Each rod of an outdoor antenna head stands on an insulator. This piece holds the rod there and leads its signal, up to 400 MHz, through to a circuit board. Zero is the insulator's outer face.

- Insulator: glass-filled plastic, 29 mm long, with an 8.1 mm bore; its inner end face is 13 mm across. This piece is glued into it with epoxy, which seals the bore and takes the rod's torque.
- Outside: the rod's foot has an M8 thread from 4.5 to 23 mm, and bears on the insulator's face from 21.8 to 26 mm diameter, round an O-ring. The 4.5 mm below the thread are free, 17 mm wide.
- Inside: a spring contact grips a round 5 mm pin from 66 to 71 mm behind the face. It must engage by a straight push, at any angle of turn.
- The rod is tightened at 4 N m, and may be knocked sideways by 100 N at 178 mm.
- Little capacitance to the metal round the insulator; damp air.
- 1,020 a year.

A contact that also carries a rod wants a metal that conducts, turns cleanly and takes a thread: brass C360, nickel plated against damp.

A 13 mm collar, 2 mm thick, pulls against the insulator's inner end. The M8 end stands 20 mm out of the face, room for a thin nut and then about 15 mm of thread in the rod. The other end is a plain 5 mm tail that stops at 72.5 mm, just past the contact. Being round, it needs no alignment.

Between two 4 mm lands that centre it in the bore, the stud is waisted to 6 mm. The air left there lowers the capacitance.

The rod's foot rubs at about 12 mm radius, so with friction of 0.14, 4 N m pulls with only 1.6 kN, or 57 MPa in the waist. To tip the rod over its rim, a knock needs 17.8 N m / 0.013 m = 1.4 kN. That margin is small and must be tested.

The part in build123d (millimetres):

```python
"""Contact stud. Its tail and the metal bore round it make an air line. The tail is round, and meets its spring contact at any angle."""

from build123d import *

HUB_H = 60
BUSH_H = 44
INSULATOR_H = 7
INSULATOR_STUB = 16
INSULATOR_NOSE = 6
STUD_D, STUD_TOP, STUD_COLLAR, STUD_TAIL_D = 8, 20, (13, 2), 5
STUD_WAIST, STUD_LAND = 6, 4  # the waist leaves air round the stud; a land at each end centres it
CONTACT_END = 8.5
ROD_Z = BUSH_H + INSULATOR_H
STUD_SEAT = -INSULATOR_H - INSULATOR_STUB - INSULATOR_NOSE  # the stud's origin is the insulator's top
STUD_END = CONTACT_END - HUB_H / 2 - ROD_Z
UP = (Align.CENTER, Align.CENTER, Align.MIN)


def half_section(*points):
    """The (r, z) outline of a round piece."""
    with BuildSketch(Plane.XZ) as section:
        Polygon(*points, align=None)
    return section.sketch


def tube(d, wall, length):
    with BuildPart() as piece:
        Cylinder(d / 2, length, align=UP)
        Hole(d / 2 - wall)
    return piece.part


r, tail, collar, under = STUD_D / 2, STUD_TAIL_D / 2, STUD_COLLAR[0] / 2, STUD_SEAT - STUD_COLLAR[1]
with BuildPart() as stud:
    revolve(half_section((0, STUD_END), (tail - 1, STUD_END), (tail, STUD_END + 1), (tail, under), (collar, under), (collar, STUD_SEAT), (r, STUD_SEAT), (r, STUD_TOP - 1), (r - 1, STUD_TOP), (0, STUD_TOP)), Axis.Z)
    with Locations((0, 0, STUD_SEAT + STUD_LAND)):
        add(tube(STUD_D, (STUD_D - STUD_WAIST) / 2, -STUD_SEAT - 2 * STUD_LAND), mode=Mode.SUBTRACT)

result = stud.part
```
